- Gives a deck screw its thread in a steel box bar with 2 mm walls.
- The bar's top wall has a 12.1 mm hole. The space below it is 31 mm deep and cannot be reached once the bar's ends are closed.
- The deck is 3 mm thick and lies flat on the bar; an M6 × 12 screw comes down through it.
- The screws come out whenever the batteries are serviced, so the thread must last and must not turn with the screw.
- Pull on the screw: up to 500 N.
- 40 a year, four to a chair.

Two millimetres of wall would hold only two turns of M6 thread, and a rivet nut may spin after repeated use. I use a plain round nut, turned from the same mild steel as the bar, tapped M6 and welded in.

At 12 mm outside it drops into the 12.1 mm hole with little play, so the thread stands where the deck expects it. It is 10 mm long. The screw reaches 9 mm into it, one and a half diameters. With no shoulder, the nut would fall right through the hole. So it is welded before the bar's ends are closed, while a 23 mm high block, slid in from the end, holds its top flush with the bar.

The deck has to lie flat, so no weld may stand proud. The top edge therefore has a 1.5 mm chamfer: the weld fills it and is dressed flush with the bar. The lower edge is chamfered 0.5 mm to enter the hole easily.

The part in FreeCAD (millimetres):

```python
"""Bar nut. Takes a deck screw; the weld that holds it in the seat bar fills its chamfer and is dressed flush."""

import FreeCAD as App
import Part
from FreeCAD import Vector

CROSS_SLEEVE = 12
BAR_NUT_H = 10


def section(profile):
    """The half section of a round piece, from corners (radius, z)."""
    points = [Vector(r, 0, z) for r, z in profile]
    return Part.Face(Part.makePolygon(points + points[:1]))


BAR_NUT = [
    (3, -BAR_NUT_H),
    (CROSS_SLEEVE / 2 - 0.5, -BAR_NUT_H),
    (CROSS_SLEEVE / 2, -BAR_NUT_H + 0.5),
    (CROSS_SLEEVE / 2, -1.5),
    (CROSS_SLEEVE / 2 - 1.5, 0),
    (3, 0),
]

piece = section(BAR_NUT).revolve(Vector(0, 0, 0), Vector(0, 0, 1), 360)

result = piece
Part.show(result)
```
